Needed 500 times a year, this small coupler makes the outer half of a robot's finger curl as the inner half turns about its knuckle. It joins two 2 mm pins: one fixed in the palm, 4.5 mm to the palm side of the knuckle and 4.5 mm behind it, the other in the outer half, 4.5 mm to the back side of the middle joint and 4.5 mm behind it, with 38 mm between knuckle and middle joint. It runs through a tunnel 12 mm deep and 2.2 mm wide, ends in a slot of the same width, and is pushed with up to about 115 N when the finger is fully curled and presses hard.

With the finger straight, the pins are 9 mm apart across it and 38 mm along it, so the eyes stand √(9² + 38²) = 39.05 mm apart.

The load is a push, so buckling decides before strength does. For a strip 2 mm wide and 1.5 mm thick Euler's formula gives π² × 193,000 × 0.56 / 39² = 700 N, but that is 233 MPa, and annealed 304 yields at about 205 MPa. At a slenderness of 39 / 0.433 = 90 Johnson's formula applies: the strip buckles at about 3 × 205 × (1 − 205 × 90² / (4π² × 193,000)) = 480 N, four times the load, and carries 38 MPa. At 1.5 mm it also has 0.35 mm of play on each side in the 2.2 mm slot.

The eyes are 4.6 mm across, which leaves 1.25 mm of metal round each hole. Stainless 304 sheet needs no coating that could wear off in the tunnel. The outline is cut by laser. The holes are reamed to 2.1 mm, because a cut edge is too rough to turn on a pin, and tumbling takes off the burrs.

The model, in build123d:

```python
"""Finger link."""

import math
from build123d import *

PROXIMAL = 38
CRANK = 4.5
CUT = Mode.SUBTRACT
FAR = 700


def outline(points, radius=0):
    face = Face(Wire.make_polygon(points))
    return face.fillet_2d(radius, face.vertices()) if radius else face


def rectangle(u0, u1, v0, v1, radius=0):
    return outline([(u0, v0), (u1, v0), (u1, v1), (u0, v1)], radius)


def prism(face, low, high, mode=Mode.ADD, plane=Plane.XY):
    """Extrudes a sketch from one height over its plane to another."""
    extrude(plane.offset(low) * face, amount=high - low, dir=plane.z_dir, mode=mode)


def block(x0, x1, y0, y1, z0, z1, mode=Mode.ADD, radius=0):
    prism(rectangle(x0, x1, y0, y1, radius), z0, z1, mode)


def rounds(d, low, high, mode=Mode.ADD, at=((0, 0),), plane=Plane.XY):
    """Cylinders square to a plane, at points of it."""
    add([Solid.make_cylinder(d / 2, high - low, Plane(plane.from_local_coords((u, v, low)), plane.x_dir, plane.z_dir)) for u, v in at], mode=mode)


def bore(d, low=-FAR, high=FAR, at=((0, 0),), plane=Plane.XY):
    rounds(d, low, high, CUT, at, plane)


FINGER_LINK = math.hypot(2 * CRANK, PROXIMAL)

with BuildPart() as link:
    block(0, FINGER_LINK, -1, 1, -0.75, 0.75)
    rounds(4.6, -0.75, 0.75, at=[(0, 0), (FINGER_LINK, 0)])
    bore(2.1, at=[(0, 0), (FINGER_LINK, 0)])

result = link.part
```
